Front housing of a hand switch on a toy car's nose. Datum: the lever's axis at the seam with the back cover; x across, y up, z forward.

- Back cover: meets it at z 0. Two 2 × 13 tapping screws come from behind at x ±9, reaching z 9.
- Circuit board: front face at z 4.6, needs support. Outline radius 13.3 mm, cut flat at y −3.3.
- Lever: a 3.4 mm journal ends at z 6.6. Its 3.6 mm stem leaves at the top, swings 25 degrees each way and must be stopped there.
- It stands on a surface at y −5, through a window of 15.6 × 6.5 mm, and snaps into a socket of 14.2 × 6.2 mm from y −8.5 to −14.5, open below. Both are centred on x 0, z 0.
- A cowl stands at z 12.
- A round sticker of 12.6 mm radius, cut flat at y −4.3, goes on the front.
- A child may lift the car by it: 30 N.

50,000 a year; fitted without tools.

The seam runs through the middle of the lever's stem, so the stem's slot is open at the edge and moulds without a slide. The slot's two ends are the stops at 25 degrees.

The shell is 15 mm in radius to clear the board, 11 mm deep to stay behind the cowl, and 1.3 mm thick, in injection-moulded ABS. Two bosses with screw pilots and the journal's bearing, bored 3.6 mm, all end at z 4.6 and support the board there.

Under the flat, a plug goes down through the window. Its middle is rigid and locates front to back in the socket; sideways the arms do, with 0.1 mm of play on each side. On each side an arm 1.2 mm thick and 8.1 mm long ends in a barb that catches 0.45 mm under the socket. Snapping in bends an arm by 1.5 × 1.2 × 0.45 / 8.1² = 1.2 percent, which ABS survives. A 30 N lift puts 30 / (2 × 1.2 × 6) = 2 MPa of tension in the arms. Since the barbs pull 0.9 mm off centre, it adds 15 × 0.9 / (6 × 1.2² / 6) = 9 MPa of bending; ABS bears the 11 MPa. The hold of the barbs themselves has to be tested.

The part in CadQuery (millimetres):

```python
"""Switch drum."""

import math

import cadquery as cq

UNIT_WALL = 1.3  # the shell's thickness
DRAFT = 1
RIB_DRAFT = 0.6
SOCKET_PLAY = 0.1
LAND = 2.7  # a plug's length without draft
SNAP_PLUG, SNAP_MIDDLE = (14, 6), 9.2  # a rigid middle between two barbed arms
SNAP_ARM, SNAP_LENGTH, SNAP_BARB, SNAP_TIP = 1.2, 8.1, 0.45, 2  # an arm bends by 1.2 % with 5 N
PLAY = 0.2  # running clearance of moulded bores
SOCKET_DEPTH = 6
NOSE_TOP = 3.5
UNIT_PILOT_D = 1.6
DRUM_R = 15
DRUM_FLAT = 5
DRUM_FRONT = 11
DRUM_EDGE = 2.1
SWITCH_PLUG_END = DRUM_FLAT + NOSE_TOP + SOCKET_DEPTH + 0.1
THROW = 25
STEM_D = 3.6
STUB_D = 3.4
SWITCH_SCREW_X, SWITCH_BOSS_D = 9, 4.4
BOARD_AT = 3.6
BOARD_THICK = 1
BOARD_R = 13.3


def drafted(outline, z0, z1, draft=DRAFT):
    """An outline at height z0, narrowing toward z1."""
    solid = outline.extrude(abs(z1 - z0), taper=draft)
    return (solid if z1 > z0 else solid.mirror("XY")).translate((0, 0, z0))


def oblong(x0, x1, y0, y1):
    return cq.Workplane("XY").moveTo((x0 + x1) / 2, (y0 + y1) / 2).rect(x1 - x0, y1 - y0)


def boss(x, y, d, z0, z1, draft=DRAFT):
    """A round boss or hole, d across at z0 and narrowing toward z1."""
    height = abs(z1 - z0)
    return cq.Solid.makeCone(
        d / 2,
        d / 2 - height * math.tan(math.radians(draft)),
        height,
        cq.Vector(x, y, z0),
        cq.Vector(0, 0, 1 if z1 > z0 else -1),
    )


def mouth(x, y, size, z, way=1, lead=0.4):
    """The lead-in of a socket that opens up (way 1) or down (-1) at height z."""
    return boss(x, y, size + 2 * lead + 0.2, z + way * 0.1, z - way * (lead + 0.1), 45)


def snap_arms():
    """The two arms of a snap plug, which stand on z = 0 and catch at SNAP_LENGTH."""
    out, inside = SNAP_PLUG[0] / 2, SNAP_PLUG[0] / 2 - SNAP_ARM
    barb, end = out + SOCKET_PLAY + SNAP_BARB, SNAP_LENGTH + SNAP_TIP
    arm = (
        cq.Workplane("XZ")
        .polyline([
            (inside - 0.4, -0.1), (out, -0.1), (out, SNAP_LENGTH), (barb, SNAP_LENGTH), (barb, SNAP_LENGTH + 0.3),
            (out - 0.3, end), (inside + 0.1, end), (inside, 0.4), (inside - 0.4, 0),
        ])
        .close()
        .extrude(SNAP_PLUG[1] / 2, both=True)
        .intersect(drafted(cq.Workplane("XY").rect(20, SNAP_PLUG[1] - 0.02), -0.2, end + 1, RIB_DRAFT))
    )
    return arm.union(arm.mirror("YZ"))


def polar(r, angle):
    return (r * math.cos(math.radians(angle)), r * math.sin(math.radians(angle)))


def drum_outline(r, flat):
    x = math.sqrt(r**2 - flat**2)
    return cq.Workplane("XY").moveTo(-x, -flat).lineTo(x, -flat).threePointArc((0, r), (-x, -flat)).close()


def lever_slot():
    """The room that the lever's stem sweeps; its two ends are the stops."""
    x0, y0 = polar(STEM_D / 2 + 0.02, -THROW)
    dx, dy = polar(20, 90 - THROW)
    return (
        cq.Workplane("XY")
        .polyline([(x0, y0), (x0 + dx, y0 + dy), (-x0 - dx, y0 + dy), (-x0, y0)])
        .close()
        .extrude(STEM_D / 2 + 0.2, both=True)
    )


def switch_plug_room(inset=UNIT_WALL):
    side = oblong(inset - SNAP_MIDDLE / 2, SNAP_MIDDLE / 2 - inset,
                  inset + 0.6 - SWITCH_PLUG_END, SNAP_LENGTH - SWITCH_PLUG_END + UNIT_WALL - inset)
    return drafted(side, -SNAP_PLUG[1] / 2 - 0.1, SNAP_PLUG[1] / 2 - inset, RIB_DRAFT)


floor, board_top = DRUM_FRONT - UNIT_WALL, BOARD_AT + BOARD_THICK

drum = (
    drafted(drum_outline(DRUM_R, DRUM_FLAT), 0, DRUM_FRONT)
    .faces(">Z").edges("%CIRCLE").fillet(DRUM_EDGE)
    .cut(drafted(drum_outline(DRUM_R - UNIT_WALL, DRUM_FLAT - UNIT_WALL), -0.1, floor))
    .cut(lever_slot())
)

# The plug: a bar under the drum, a middle that is cored from behind, and the two arms
root = SWITCH_PLUG_END - SNAP_LENGTH
land_end, tip = root + LAND + 2, SWITCH_PLUG_END - 0.6
lead_start = tip - 0.4
inset = (lead_start - land_end) * math.tan(math.radians(RIB_DRAFT))
foot = (
    drafted(cq.Workplane("XY").rect(*SNAP_PLUG), DRUM_FLAT - 0.5, root, 0)
    .union(drafted(cq.Workplane("XY").rect(SNAP_MIDDLE, SNAP_PLUG[1]), root, land_end, 0))
    .union(drafted(cq.Workplane("XY").rect(SNAP_MIDDLE, SNAP_PLUG[1]), land_end, lead_start, RIB_DRAFT))
    .union(drafted(cq.Workplane("XY").rect(SNAP_MIDDLE - 2 * inset, SNAP_PLUG[1] - 2 * inset), lead_start, tip, 40))
    .union(snap_arms().translate((0, 0, root)))
    .rotate((0, 0, 0), (1, 0, 0), 90)
    .cut(drafted(oblong(-20, 20, -DRUM_FLAT - 0.1, 0), -5, 0, 0))
    .cut(switch_plug_room())
)
drum = drum.union(foot)

drum = drum.union(drafted(oblong(-2.4, 2.4, UNIT_WALL - DRUM_FLAT - 0.5, -1), floor + 0.3, board_top))
for x, d, hole in (
    (-SWITCH_SCREW_X, SWITCH_BOSS_D, UNIT_PILOT_D),
    (SWITCH_SCREW_X, SWITCH_BOSS_D, UNIT_PILOT_D),
    (0, STUB_D + 2.6, STUB_D + PLAY),
):
    drum = (
        drum.union(boss(x, 0, d + 0.2, floor + 0.5, board_top))
        .cut(boss(x, 0, hole + 0.04, board_top - 0.1, floor, RIB_DRAFT))
        .cut(mouth(x, 0, hole, board_top, -1, 0.25))
    )

rib = drafted(oblong(-0.6, 0.6, BOARD_R - 1.6, DRUM_R - 1.2), floor + 0.3, board_top)
for a in (-35, 35):
    drum = drum.union(rib.rotate((0, 0, 0), (0, 0, 1), a))

result = drum
```
